Each slot of a motor's stator holds the sides of two coils, which belong to different phases of a 600 V drive. One piece per slot must keep the wires out of the air gap and the two coils apart.
- Fifteen slots a motor, 45,000 pieces a year.
- Core 155 long; the coil heads stand 10.5 out at each end.
- Slot section, by distance from the shaft's axis along the slot's middle: the liner's lips start at 47.7, 3.3 apart, and rise outward at 9°. The liner's floor is at 62.2.
- The coils leave a lane 3 wide down the middle. Near the lips their copper starts 48.7 from the axis, measured along the teeth, which lie 12° to either side.
- It goes in endwise after winding, and resin then fixes it.
- Winding up to 155 °C.

One section over the whole length, and 45,000 pieces a year: an extruded profile, cut to length. PPSU keeps its stiffness at 155 °C and insulates well.

The section is a T. Its head is 8 wide and lies on the liner's sloping lips, so it bridges the mouth and can't fall into the air gap. It is 1.0 thick at the mouth and 0.6 at its edges, which keeps it below the copper.

The web stands in the free lane. At 0.8 it leaves 1.1 on each side, so it slides past wires that lie a little proud, and the resin can follow. It reaches to 62.0, 0.2 short of the liner's floor, so no straight way is left between the phases.

The length of 176 is the core plus both coil heads. The coils are neighbours there too, so the web has to part them to the end.

CAD program (build123d, mm):

```python
"""Slot wedge. Shuts the slot's mouth and parts its two phases, from one coil head to the other."""

from math import cos, radians, sin
from build123d import *

STACK_L = 155
TEETH = 15
TOOTH_W = 8.6
TOOTH_FROM = 48
TOOTH_TO = 61.4
SLOT_MOUTH = 3.5
TIP_R = 47.2
LINER_T = 0.5
LINER_PLAY = 0.03
WEDGE_W, WEDGE_TOP, WEDGE_T = 8, 48.7, 0.8
CAP_H = 4.5
COIL_BUILD = 6


def turned_by(point, angle):
    a = radians(angle)
    return point[0] * cos(a) - point[1] * sin(a), point[0] * sin(a) + point[1] * cos(a)


PITCH = 360 / TEETH
HEAD_H = CAP_H + COIL_BUILD
WEDGE_L = STACK_L + 2 * HEAD_H


def slot_outline(inset=0):
    """A slot about +y, from one tooth tip round the yoke to the next tip, drawn in by inset."""
    left = [(-SLOT_MOUTH / 2, TIP_R), *[turned_by((TOOTH_W / 2, r), PITCH / 2) for r in (TOOTH_FROM, TOOTH_TO)]]
    corners = [Vector(p) for p in (*left, (0, TOOTH_TO / cos(radians(PITCH / 2))), *[(-x, y) for x, y in left[::-1]])]
    inward = [(b - a).normalized().cross(Vector(0, 0, 1)) for a, b in zip(corners, corners[1:])]
    return [tuple(p + (m + n) * (inset / (1 + m.dot(n))))[:2] for p, m, n in zip(corners, [inward[0], *inward], [*inward, inward[-1]])]


def wedge_outline():
    """The head lies on the liner's lips; the web stands in the free lane between the coils."""
    (x0, y0), (x1, y1) = slot_outline(LINER_PLAY + LINER_T)[:2]
    edge = y0 + (y1 - y0) * (-WEDGE_W / 2 - x0) / (x1 - x0)
    left = [(x0, y0), (-WEDGE_W / 2, edge), (-WEDGE_W / 2, WEDGE_TOP), (-WEDGE_T / 2, WEDGE_TOP), (-WEDGE_T / 2, TOOTH_TO + 0.6)]
    return [*[(-x, y) for x, y in left], *left[::-1]]


with BuildPart() as p:
    with BuildSketch():
        Polygon(*wedge_outline(), align=None)
    extrude(amount=WEDGE_L)

result = p.part
```
